This piece turns in a tilter's housing and carries the cymbal's post; 6,000 a year. Measure from the middle of the housing, which is 19 mm wide with a 16 mm bore and rubs on a ring 25 to 32 mm across. The post stands at right angles to the bore, 18.5 mm from the middle: 10 mm thick, with a knurled 8 mm foot 17.5 mm long whose shoulder sits 14.5 mm above the bore's axis. On the other side lies a 3 mm thick washer that must turn with this piece, then a fixed-size washer and an M8 stud that pulls 1.8 kN. A 6 mm screw enters radially at mid-housing and must keep the piece captive at any angle. Cymbal strokes twist the post's foot with 5 N m.

Turning, clamping and carrying meet in one zinc casting: a 34 mm drum with an axle 15.94 mm across. The drum touches the housing only on a ring from 25 to 31.5 mm, where friction has the longest lever.

The axle ends in a 12 mm square for the washer. It stops 0.5 mm below the washer's outer face, so that the stud clamps the washer and not the axle. A groove 6.6 mm wide and 13 mm across takes the captive screw and leaves 2.5 mm of wall round the M8 thread.

The foot is pressed into a reamed 8 mm hole. At 5 N m the hole's ends bear about 6 x 5,000 / (8 x 17.5²) = 12 MPa. A 13 mm rib carries this hole through the drum; two pockets beside it are cored 14 mm deep. Land, axle and groove are turned and the M8 tapped in one chucking, which keeps them square to each other.

The part in CadQuery (millimetres):

```python
"""Rotor."""

from math import radians, tan
import cadquery as cq

DRAFT = 1
CORE_DRAFT = 2
REAM = 0.2
RING_T = 19
ROTOR_D, DRUM_Y, ROTOR_FACE_Y, ROTOR_STEPS, STEP_H, LAND_D = 34, -11, -26, (24.5, 15.5), 0.9, 31.5
LAND_BORE = 25
AXLE_BORE, AXLE_PLAY, AXLE_END, GROOVE_D, GROOVE_W, AXLE_TAP, AXLE_DRILL = 16, 0.06, 12, 13, 6.6, 20.5, 22.5
SQUARE_AF = 12
SQUARE_L = 3.5
ROD_Y = -18.5
ROD_D = 10
FOOT_D = 8
FOOT_Z = -3
FOOT_HOLE = 18.5
ROD_SHOULDER = 14.5


def turned(points, plane="XZ"):
    return cq.Workplane(plane).polyline(points).close().revolve(360, (0, 0, 0), (0, 1, 0))


def drilled(d, depth, tap=0, tap_depth=0):
    """A blind hole along -z with its drill point; a thread stands at its major diameter."""
    mouth = [(tap / 2, 0), (tap / 2, -tap_depth), (d / 2, -tap_depth)] if tap else [(d / 2, 0)]
    return turned([(0, 0), *mouth, (d / 2, -depth), (0, -depth - d / 2 / tan(radians(59)))])


def core_pin(d, length, draft=DRAFT):
    """A tapered core along -z, d across at its tip."""
    return turned([(0, -length), (d / 2, -length), (d / 2 + length * tan(radians(draft)), 0), (0, 0)])


def pocket_outline(inner, outer, top_rib, bottom_rib, inset=0):
    """The pocket on the -x side, between two ribs of the given widths, drawn in by inset."""
    return (
        cq.Sketch()
        .circle(outer - inset)
        .circle(inner + inset, mode="s")
        .push([(outer, 0)])
        .rect(2 * outer, 4 * outer, mode="s")
        .push([(0, outer)])
        .rect(top_rib + 2 * inset, 2 * outer, mode="s")
        .push([(0, -outer)])
        .rect(bottom_rib + 2 * inset, 2 * outer, mode="s")
        .reset()
        .vertices()
        .fillet(1 - inset)
    )


def cored_ring(y, depth, *outline):
    """A ring of two pockets sunk along -y from the given height, parted by ribs."""
    mouth = pocket_outline(*outline)
    floor = pocket_outline(*outline, inset=depth * tan(radians(CORE_DRAFT)))
    pocket = (
        cq.Workplane("XZ", origin=(0, y, 0))
        .placeSketch(mouth, floor.moved(cq.Location(cq.Vector(0, 0, depth))))
        .loft()
    )
    return pocket.mirror("YZ", union=True)


def rotor_drum():
    """Radius and y of the drum, from the middle of its stepped face to the friction land."""
    r, y = ROTOR_D / 2, ROTOR_FACE_Y - len(ROTOR_STEPS) * STEP_H
    points = [(0, y)]
    for d in ROTOR_STEPS[::-1]:
        points += [(d / 2 - 0.6, y), (d / 2, y + STEP_H)]
        y += STEP_H
    return points + [(r - 0.9, y), (r - 0.3, y + 0.6), (r, DRUM_Y), (LAND_D / 2, DRUM_Y)]


def rotor_body(axle):
    """The drum as cast, with the given outline from the friction land to the axle's end."""
    square_plane = cq.Workplane("ZX", origin=(0, AXLE_END - SQUARE_L, 0))
    square = square_plane.rect(SQUARE_AF, SQUARE_AF).extrude(SQUARE_L, taper=DRAFT)
    around_square = square_plane.circle(AXLE_BORE).extrude(SQUARE_L).cut(square)
    rod_mouth = (0, ROD_Y, ROTOR_D / 2)
    return (
        turned(rotor_drum() + axle, "XY")
        .cut(cored_ring(-RING_T / 2 + 0.5, 14.5, 9, LAND_BORE / 2, 13, 2.5))
        .cut(around_square)  # the square
        .cut(core_pin(ROD_D + 0.2, ROTOR_D / 2 - ROD_SHOULDER).translate(rod_mouth))
        .cut(core_pin(FOOT_D - 1.3, ROTOR_D / 2 - FOOT_Z + 1).translate(rod_mouth))
    )


axle, groove, land = (AXLE_BORE - AXLE_PLAY) / 2, GROOVE_W / 2, -RING_T / 2
axle_hole = (
    drilled(6.8, AXLE_DRILL, 8, AXLE_TAP)
    .rotate((0, 0, 0), (1, 0, 0), -90)
    .translate((0, AXLE_END, 0))
)
foot_hole = drilled(FOOT_D - REAM, FOOT_HOLE + 0.5, FOOT_D, FOOT_HOLE).translate((0, ROD_Y, ROD_SHOULDER))

result = (
    rotor_body([(LAND_D / 2, land), (axle, land), (axle, -groove), (GROOVE_D / 2, -groove), (GROOVE_D / 2, groove),
                (axle, groove), (axle, AXLE_END - 0.5), (axle - 0.5, AXLE_END), (0, AXLE_END)])
    .cut(axle_hole)
    .cut(foot_hole)
)
```
